This hollow screw sets how far a pipette's plunger rises, and so the volume drawn. One turn must move it 0.8 mm, which is 10 µL, over 18 turns from 20 to 200 µL.

Take its lower end at the 200 µL setting as zero.

- Fixed nut: M7 x 0.8, from 1.9 to 8.3 mm. Its underside must stop the screw half a turn above 200 µL.
- Lower stop: a flat ring, 6.6 to 9 mm across, at −14.8 mm.
- Space: 9.36 mm bore below the nut, 7.3 mm above it.
- Plunger rod: hexagon, 3 mm across flats. It slides right through and turns the screw.
- Clip on the rod, 6 mm across: pressed up against the screw's lower end with about 3 N. This contact sets the volume.

Someone may force the dial against either stop with 0.3 N·m. The pipette is steamed at 121 °C. Quantity: 60,000 a year.

The lower face decides every dose, and the thread decides where that face stands. Both call for a machined part. It is turned in 303 stainless, which cuts freely and resists steam, and the hexagon is broached.

A collar of 8.5 x 1.5 mm carries the stop faces. Its height leaves 0.4 mm under the nut at 200 µL, the half turn asked for. Its width gives almost 1 mm of bearing on the lower ring.

The screw is 24 mm long. At the lowest stop its full thread still reaches 0.3 mm above the nut, so the nut is still filled there. A relief 1.6 mm wide gives the threading tool room to run out beside the collar.

Only the lowest 6 mm is hexagonal, 3.03 mm across flats. That leaves about 2° of play, or 0.06 µL. Above it a 3.7 mm bore clears the rod, and the broach has a short cut.

At 0.3 N·m the relief, the weakest section, sees about 9 MPa of shear.

The model, in FreeCAD:

```python
"""Volume screw."""

import math

import FreeCAD as App
import Part
from FreeCAD import Vector

VOLUME_D, VOLUME_L, COLLAR_D, COLLAR_H, RELIEF_D, RELIEF_W = 7, 24, 8.5, 1.5, 5.8, 1.6
HEX_AF, HEX_L, PASS_D = 3.03, 6, 3.7  # broached hexagon: across flats and length; then the bore above it


def turned(*outline):
    """Revolves an outline of (radius, height) corners about Z."""
    points = [Vector(x, 0, z) for x, z in outline]
    section = Part.Face(Part.makePolygon(points + points[:1]))
    return section.revolve(Vector(0, 0, 0), Vector(0, 0, 1), 360)


def hexagon(af, z0, z1):
    corner_r = af / 2 / math.cos(math.radians(30))
    points = [Vector(corner_r * math.cos(math.radians(60 * i)), corner_r * math.sin(math.radians(60 * i)), z0)
              for i in range(6)]
    section = Part.Face(Part.makePolygon(points + points[:1]))
    return section.extrude(Vector(0, 0, z1 - z0))


r, thread_z = VOLUME_D / 2, COLLAR_H + RELIEF_W
screw = turned((0, 0), (COLLAR_D / 2, 0), (COLLAR_D / 2, COLLAR_H), (RELIEF_D / 2, COLLAR_H), (RELIEF_D / 2, thread_z),
               (r, thread_z), (r, VOLUME_L - 0.6), (r - 0.6, VOLUME_L), (PASS_D / 2, VOLUME_L), (PASS_D / 2, HEX_L), (0, HEX_L - 0.3 * PASS_D))
screw = screw.cut(hexagon(HEX_AF, 0, HEX_L))

result = screw
Part.show(result)
```
